- Closes the gear case of a robot's sprung right drive wheel. The case is the swing arm, and this cover carries its outer pivot and takes the spring's pull.
- Datum: pivot axis, x toward the axle, z outboard from the motor's face. The case's rim lies at z = 14.
- Gear pins: 2 mm, at x = 18.3 and 36.6, ending at z = 15. The gears' upper faces lie at z = 9.9 and 13.4.
- Output gear at x = 57.3: face at z = 13.5, open 4.5 mm bore.
- Case: the rim's outline is a taut band round circles of radius 14.85 at the pivot, 17.65 at x = 18.3 and 20.05 at x = 57.3; 2 mm pegs at (78.5, 0) and (-8.2, ±8.2); screw bosses at (-11.3, 0) and (73.8, ±13.8).
- Housing: a 7.3 mm bearing at z = 18.5 to 20.5. A slot in its roof ends the wheel's drop at 26°: the slot's edge meets the +x flank of the spring's lever, 4.5 mm off the lever's middle line and 31 mm from the pivot.
- Spring: its hook, 4.9 mm inside, sits round (-4.1, -33.2) at z = 9.5 and pulls 13 N along +x. It must not wander inboard.
- A switch lever that reaches from inboard to about z = 6 must be pressed from that same spot at full drop, 26°.
- 50,000 a year, greased, dusty.

One moulding does five jobs here: lid, pivot, spring lever, drop stop and gear support. PA6 suits the loaded lever and the pivot pin that rubs in its bearing.

The 2 mm plate thickens to 3.5 mm along a 9 mm wide lever. From its end a 4 mm peg runs inboard to z = 0.5, long enough to hold the hook and press the switch. The spring bends it with 13 × 4.5 = 59 N mm, or 9 MPa. A nib standing 1 mm proud of the peg stops the hook from walking inboard; a notch in the lever lets the mould form it without a slide.

The pivot is a 7 mm stub, cored out. Bosses reach to 0.2 mm from the gears, and a 4.25 mm stub enters the output gear and steadies its outboard end.

Nylon shrinks, so of the holes that locate the cover only the one at x = 78.5 is round. The other peg holes and the pin seats are short slots pointing at it.

The part in CadQuery (millimetres):

```python
"""Right arm cover."""

import math
import cadquery as cq


def polar(radius, angle, centre=(0, 0)):
    return (centre[0] + radius * math.cos(math.radians(angle)), centre[1] + radius * math.sin(math.radians(angle)))


WALL = 2
DRAFT = 0.6
SLOPE = math.tan(math.radians(DRAFT))
CORNER_R, ROOT_R = WALL / 2, WALL / 4  # inside corners between walls, and the roots of ribs
SHUT_OFF = 3  # the least lean of faces on which a mould's halves shut
SMALL_CLEAR = 2.6
SMALL_BOSS = 5
MODULE = 0.6
PINION_TEETH = 13
WHEEL_TEETH = 48
OUTPUT_TEETH = 56
STAGE = MODULE * (PINION_TEETH + WHEEL_TEETH) / 2
LAST_STAGE = MODULE * (PINION_TEETH + OUTPUT_TEETH) / 2
CLUSTER_L = 7.4
OUTPUT_FACE = 4
LAYERS = (2.5, 6, 9.5)  # height of each wheel above the motor's face
GEAR_PIN = 2
PIN_BOSS = 5
PIN_FLOOR = 1
DOWEL = 2
DOWEL_ROOM, SLOT_TRAVEL = 0.1, 0.4  # a cover has one round dowel hole; its other seats are slots that point at it, and take up the shrinkage
CASE_DEPTH = 14
WHEEL_ROOM_R, OUTPUT_ROOM_R = 17.8, 20.2
SPINDLE_BORE = 4.4
ARM_Y, ARM_TILT, ARM_DROP = 124, 6, 26
ARM_GEARS = [(0, 0), (STAGE, 0), (2 * STAGE, 0), (2 * STAGE + LAST_STAGE, 0)]
ARM_L = ARM_GEARS[-1][0]
ARM_SCREWS = [(-11.3, 0), polar(21.5, 40, ARM_GEARS[-1]), polar(21.5, -40, ARM_GEARS[-1])]
ARM_DOWELS = [(ARM_L + 21.2, 0), polar(11.6, 135), polar(11.6, -135)]
CUP_R = 15
ARM_PIN_D = 7
LEVER_L, LEVER_W, LEVER_T, PEG_D, PEG_END = 33.5, 9, 3.5, 4, 0.5
SPRING_WIRE = 0.8
SPRING_Y = 133.5
NIB_REACH, NIB_W, NIB_T, NIB_WINDOW_W = 3, 1.4, 1.4, 3.6  # a nib keeps the spring's front hook from walking along its peg


def belt_line(circles, z, inset=0):
    """The outline that a taut band makes round circles (centre, radius), listed anticlockwise."""
    circles = [(centre, r - inset) for centre, r in circles]
    ways = [
        math.degrees(math.atan2(b[1] - a[1], b[0] - a[0]) - math.acos((ra - rb) / math.dist(a, b)))
        for (a, ra), (b, rb) in zip(circles, circles[1:] + circles[:1])
    ]
    outline = cq.Workplane("XY", origin=(0, 0, z)).moveTo(*polar(circles[0][1], ways[-1], circles[0][0]))
    for k, (centre, r) in enumerate(circles):
        after, r_after = circles[(k + 1) % len(circles)]
        middle = ways[k - 1] + (ways[k] - ways[k - 1]) % 360 / 2
        outline = outline.threePointArc(polar(r, middle, centre), polar(r, ways[k], centre))
        outline = outline.lineTo(*polar(r_after, ways[k], after))
    return outline.close()


def rounds(points, d, z0, z1, draft=DRAFT):
    """Round bosses or holes that have the diameter at z0 and narrow toward z1."""
    return cq.Workplane("XY", origin=(0, 0, z0)).pushPoints(points).circle(d / 2).extrude(z1 - z0, taper=draft)


def slot(at, angle, travel, width, z0, z1, draft=0):
    """A slot whose ends lie the travel apart, with its middle at the point."""
    return cq.Workplane("XY", origin=(*at, z0)).slot2D(travel + width, width, angle).extrude(z1 - z0, taper=draft)


def slotted_seat(at, datum, width, z0, z1, lead, draft=0):
    """A short slot that points at the datum, with a lead-in at its mouth, z0."""
    angle = math.degrees(math.atan2(datum[1] - at[1], datum[0] - at[0]))
    seat = slot(at, angle, 2 * SLOT_TRAVEL, width, z0, z1, draft)
    mouth = slot(at, angle, 2 * SLOT_TRAVEL, width + 2 * lead, z0, z0 + math.copysign(lead + 0.1, z1 - z0), 45)
    return seat, mouth


LEVER_ANGLE = 90 + ARM_DROP / 2 - ARM_TILT
NIB_Z = SPRING_Y - ARM_Y - SPRING_WIRE / 2

pivot, first, second, axle = ARM_GEARS
face, peg = CASE_DEPTH + WALL, polar(LEVER_L, LEVER_ANGLE)


def before_peg(near, far):
    """A workplane amid a strip on the side of the peg where the spring's hook bears."""
    way = LEVER_ANGLE + 90
    return cq.Workplane(cq.Plane((*polar((near + far) / 2, way, peg), NIB_Z), (*polar(1, way), 0), (0, 0, 1)))


# It carries the outer trunnion, the stub of the output gear, and the lever with the spring's peg.
lever_middle = polar(LEVER_L / 2, LEVER_ANGLE)
cover = (
    belt_line([(pivot, CUP_R), (first, WHEEL_ROOM_R), (axle, OUTPUT_ROOM_R), (first, WHEEL_ROOM_R)], CASE_DEPTH, 0.15)
    .extrude(WALL)
    .union(rounds(ARM_SCREWS + ARM_DOWELS, SMALL_BOSS + 0.4, CASE_DEPTH, face, 0))
    .union(slot(lever_middle, LEVER_ANGLE, LEVER_L, LEVER_W, CASE_DEPTH, face))
    .union(slot(lever_middle, LEVER_ANGLE, LEVER_L, LEVER_W - 0.4, face, CASE_DEPTH + LEVER_T))
    .union(rounds([peg], PEG_D, CASE_DEPTH, PEG_END))
    .edges(cq.selectors.NearestToPointSelector((*peg, CASE_DEPTH)))
    .fillet(ROOT_R)
)

cover = cover.union(before_peg(0, NIB_REACH).rect(NIB_REACH, NIB_W).extrude(-NIB_T, taper=DRAFT))

# The notch in the lever through which the cavity forms the nib's face.
near, far = PEG_D / 2 - 0.2, LEVER_W / 2 + CORNER_R
window = cq.Sketch().rect(far - near, NIB_WINDOW_W).vertices().fillet(CORNER_R)
cover = cover.cut(
    before_peg(near, far).placeSketch(window).extrude(CASE_DEPTH + LEVER_T + 1 - NIB_Z, taper=-SHUT_OFF)
)

cover = (
    cover.union(rounds([pivot], ARM_PIN_D + 3, face, face + 2.2))
    .union(rounds([pivot], ARM_PIN_D, face + 2.2, face + 5))
    .cut(rounds([pivot], ARM_PIN_D - 3.4, face + 5, CASE_DEPTH + 1.2))
)

# Bosses that rise from the cover's inside to the gears' faces, with blind slots that find the pins.
for centre, layer in zip([first, second], LAYERS):
    top = layer + CLUSTER_L + 0.2
    width = GEAR_PIN + 0.06 + 2 * SLOPE * (CASE_DEPTH - top + 1)
    cover = cover.union(rounds([centre], PIN_BOSS, CASE_DEPTH, top))
    for tool in slotted_seat(centre, ARM_DOWELS[0], width, top, CASE_DEPTH + WALL - PIN_FLOOR + 0.2, 0.5, DRAFT):
        cover = cover.cut(tool)

cover = (
    cover.union(rounds([axle], 7, CASE_DEPTH, LAYERS[2] + OUTPUT_FACE + 0.2))
    .union(rounds([axle], SPINDLE_BORE - 0.15, CASE_DEPTH, LAYERS[2]))
    .cut(rounds([axle], 1.8, face, LAYERS[2] + 1.2, 0))
    .cut(rounds(ARM_SCREWS, SMALL_CLEAR, face, CASE_DEPTH, 0))
)

# The first is round and places the cover; the others are slots, which only keep it from turning.
datum, *others = ARM_DOWELS
cover = cover.cut(rounds([datum], DOWEL + DOWEL_ROOM, CASE_DEPTH, face, 0))
cover = cover.cut(rounds([datum], DOWEL + DOWEL_ROOM + 0.6, CASE_DEPTH, CASE_DEPTH + 0.4, 45))
for at in others:
    for tool in slotted_seat(at, datum, DOWEL + DOWEL_ROOM * len(others), CASE_DEPTH, face, 0.3):
        cover = cover.cut(tool)

result = cover.mirror("XZ")
```
